The middle shaft of a two-stage wheel drive takes torque from a worm wheel and passes it to a spur gear that can be slid out of mesh.

Distances run along the shaft from its inboard end.
- Bearings: 10 × 26 × 8 mm at 0 to 8 and 68 to 76.
- Worm wheel: 12 mm bore with a 4 mm keyway, hub from 13 to 37. A loose 5 mm spacer fills 8 to 13.
- Output gear: 53 teeth, module 1.5, 20°, at 56.25 mm centres. Its teeth cover 44 to 54; 90° grooves 2 mm deep, one in each gap, bevel their inboard ends. To free the wheel it slides 11.8 mm towards the outboard end, and must re-engage by spring force alone.
- Peak torque at the output gear: 35 N m. Speed: 375 rpm.
- Runs in grease.
- 2 a year.

At 56.25 mm centres the mating pinion has 22 teeth. Its root is 29 mm across, so it is cut in one piece with the shaft. The blank is turned from 16MnCr5, the teeth are hobbed, then it is case hardened and the seats are ground.

The peak tooth force is 35 / 0.03975 = 880 N. With grooves 2.6 mm deep on both gears, 7.8 mm of full teeth meet, and that is about 230 MPa at the root.

The teeth run from 43 to 54.5 mm. When the gear slides out, its teeth start at 55.8, 1.3 mm clear, over a plain 14 mm neck. Grooves 2.6 mm deep bevel the pinion's teeth at that end, to lead the returning gear into a gap. They are 5.2 mm wide, over the 5.1 mm pitch at the tips, so the teeth end in ridges. Grooves 2 mm deep, 4 mm wide on a 4.7 mm pitch, would leave 0.7 mm flats on both gears; in about three positions of ten flats would meet, and there the spring alone can't close the mesh and the wheel still runs free. The output gear needs ridges too: the flats between its 2 mm grooves still stop the pinion's ridges in about one position of seven. Its designer is asked for grooves 2.6 mm deep, and until the gear has them, the spring alone doesn't always re-engage it. A wheel that stands on the ground may still have to be rolled on by up to a tooth.

The worm wheel sits on 11.98 mm against a 20 mm collar. A 4 × 20 mm key carries 14.5 N m at about 100 MPa. Bearing seats are 10.01 mm for a press fit, and both ends have centres for grinding.

CAD program (CadQuery, mm):

```python
"""Pinion shaft."""

import math
import cadquery as cq

SPUR_M = 1.5
PINION_TEETH = 22
BACKLASH = 0.12
POINT_DEPTH = 2.6  # of the grooves that point the teeth where gear and pinion slide into mesh: over half the pitch at the tips, so that no flats are left
PINION = [(10.01, 8), (11.98, 37), (20, 43), (SPUR_M * (PINION_TEETH + 2), 54.5), (14, 68), (10.01, 76)]
PINION_KEY = (25, 12, 20, 4, 2.5)
CENTRE_DEPTH = 2


def polar(r, degrees):
    return r * math.cos(math.radians(degrees)), r * math.sin(math.radians(degrees))


def outline(steps, edge=0.5):
    """The (radius, z) corners of a turned outline, with its outer corners chamfered."""
    points, start = [], 0
    for k, (d, end) in enumerate(steps):
        drops = [(d - steps[i][0]) / 2 if 0 <= i < len(steps) else 9 for i in (k - 1, k + 1)]
        a, b = (min(edge, drop * 0.4, (end - start) * 0.3) if drop > 0.2 else 0 for drop in drops)
        points += [(d / 2 - a, start)] * bool(a) + [(d / 2, start + a), (d / 2, end - b)] + [(d / 2 - b, end)] * bool(b)
        start = end
    return points


def turned(steps):
    """A solid of revolution about z, with the rooms for the lathe's and the grinder's centres in both ends."""
    length = steps[-1][1]
    r = CENTRE_DEPTH * math.tan(math.radians(30))
    inner = [(r, length), (0, length - CENTRE_DEPTH), (0, CENTRE_DEPTH), (r, 0)]
    return cq.Workplane("XZ").polyline(inner + outline(steps)).close().revolve(360, (0, 0, 0), (0, 1, 0))


def keyseat(z, d, length, width, depth):
    """The room of a round-ended key on the +x side of a shaft."""
    plane = cq.Plane(origin=(d / 2 - depth, 0, z), xDir=(0, 0, 1), normal=(1, 0, 0))
    return cq.Workplane(plane).slot2D(length, width).extrude(width)


def teeth(module, count, tip=1):
    """An involute wheel's section, with a tooth on +x. tip: in modules above the pitch circle."""
    r, pressure = module * count / 2, math.radians(20)
    base, radii = r * math.cos(pressure), [r + module * k for k in (-1.25, -0.7, -0.1, 0.5, tip)]
    involute = lambda a: math.tan(a) - a
    half = [math.degrees(math.pi / 2 / count - BACKLASH / 2 / r + involute(pressure) - involute(math.acos(min(base / q, 1)))) for q in radii]
    step = 360 / count
    section = cq.Workplane("XY").moveTo(*polar(radii[0], -half[0]))
    for k in range(count):
        a = k * step
        rising = [polar(q, a - h) for q, h in zip(radii, half)]
        falling = [polar(q, a + h) for q, h in zip(radii, half)][::-1]
        section = (
            section.spline(rising[1:], includeCurrent=True)
            .threePointArc(polar(radii[-1], a), falling[0])
            .spline(falling[1:], includeCurrent=True)
            .lineTo(*polar(radii[0], a + step - half[0]))
        )
    return section.close()


def tooth_points(count, z):
    """The rooms of the 90 degree grooves that point a spur wheel's teeth under z, one along each gap."""
    high = POINT_DEPTH + 0.1
    groove = (
        cq.Workplane("YZ", origin=(SPUR_M * (count / 2 - 2), 0, z - POINT_DEPTH))
        .polyline([(0, 0), (high, high), (-high, high)])
        .close()
        .extrude(4 * SPUR_M)  # from below the root to beyond the tips
    )
    return [groove.rotate((0, 0, 0), (0, 0, 1), (180 + 360 * k) / count) for k in range(count)]


shaft = turned(PINION).intersect(teeth(SPUR_M, PINION_TEETH, tip=1.1).extrude(PINION[-1][1]))
for room in tooth_points(PINION_TEETH, PINION[3][1]):  # one at a time, since neighbours overlap
    shaft = shaft.cut(room)
shaft = shaft.cut(keyseat(*PINION_KEY))

result = shaft
```
